Two toothed belts run along a welding robot's forearm, one on each side. Each needs a cover, and one design should serve both sides: 2,400 a year.

Datum: the forearm's flat side face, and the wrist pivot as x 0, with x negative to the rear.
- The face's outline is a long oval: 53 mm radius about x 0 and about x −350.
- A recess inside it has its edge 43 mm from the middle line.
- M4 threads at x 0, −90, −180, −270 and −360, 48 mm above and below the middle line.
- Pulleys up to Ø39 sit at x 0 and, depending on the side, at x −170 or −315. With their screws they stand 20.7 mm above the face.

The cover takes spatter, dust and the odd knock from a workpiece, and the robot works in narrow places, so keep it low. It comes off when a belt is changed.

It must be tough, low and tight, at 2,400 a year. That number pays for a metal mould, so the cover is gravity die-cast in A356. Afterwards only the rim is faced flat and ten holes are drilled. Liquid gasket between the rim and the forearm's face makes the joint tight, and is renewed whenever the cover has been off.

The inside is 22 mm high, which leaves 1.3 mm over the pulleys' screws. A 4.5 mm top brings the outside to 26.5 mm. The sides are 5.5 mm thick and drafted. A 12 mm bevel all round takes off the corner that would strike a workpiece first.

The screws lie 5 mm or less inside the outline, so each has its own well, which breaks out through the side. It is Ø11 at the bottom and wider at the top to leave the mould. The head bears on a 4 mm lip, below the surface. The wells' walls also stiffen the sides.

The hole rows are the same above and below the middle line, so the same casting fits left and right.

CAD program (CadQuery, mm):

```python
"""Forearm cover. Here x 0 is the cover's middle, 175 mm behind the wrist pivot; z 0 is the forearm's side face, and z points outward."""

import cadquery as cq

FORE_L = 795
CLEAR = {4: 4.5}

FORE_R = 53
COVER_X = 445
COVER_H, COVER_BEVEL, COVER_LIP, COVER_T = 26.5, 12, 4, 4.5
COVER_MID = (COVER_X + FORE_L) / 2
COVER_HOLES = [(FORE_L - 90 * k - COVER_MID, y) for k in range(5) for y in (-48, 48)]
COVER_FOOT = -1.5  # the domes start here, and are faced off at z 0


def cover_dome(inset, height, bevel):
    """A flat face inside a bevel, on a drafted wall."""
    r, half = FORE_R - inset, FORE_L - COVER_MID
    shoulder, brow = (r - 0.7, height - bevel), (r - bevel, height)
    section = (
        cq.Sketch()
        .polygon([(0, COVER_FOOT), (r, COVER_FOOT), shoulder, brow, (0, height), (0, COVER_FOOT)])
        .vertices(cq.selectors.NearestToPointSelector((*shoulder, 0)))
        .fillet(6)
        .reset()
        .vertices(cq.selectors.NearestToPointSelector((*brow, 0)))
        .fillet(4)
        .reset()
    )
    profile = cq.Workplane("YZ", origin=(-half, 0, 0)).placeSketch(section)
    side = profile.extrude(2 * half)
    end = profile.revolve(180, (0, 0, 0), (0, 1, 0))
    part = side.union(end)
    return part.union(part.rotate((0, 0, 0), (0, 0, 1), 180))


def at_holes(solid):
    return cq.Workplane("XY").pushPoints(COVER_HOLES).eachpoint(lambda loc: solid.moved(loc))


def cover_outside():
    pocket = (
        cq.Workplane(obj=cq.Solid.makeCone(11 / 2, 12.6 / 2, COVER_H - COVER_LIP, pnt=cq.Vector(0, 0, COVER_LIP)))
        .edges("<Z")
        .fillet(1)
    )
    return cover_dome(0, COVER_H, COVER_BEVEL).cut(at_holes(pocket.val()))


def cover_room():
    boss = cq.Solid.makeCone(18 / 2, 20 / 2, COVER_H + 2, pnt=cq.Vector(0, 0, -2))
    return cover_dome(COVER_T + 1, COVER_H - COVER_T, COVER_BEVEL - 3).cut(at_holes(boss))


cover = cover_outside().cut(cover_room())
cover = cover.cut(cq.Workplane("XY").rect(464, 112).extrude(COVER_FOOT - 1))
cover = cover.cut(cq.Workplane("XY").pushPoints(COVER_HOLES).circle(CLEAR[4] / 2).extrude(COVER_LIP))

result = cover
```
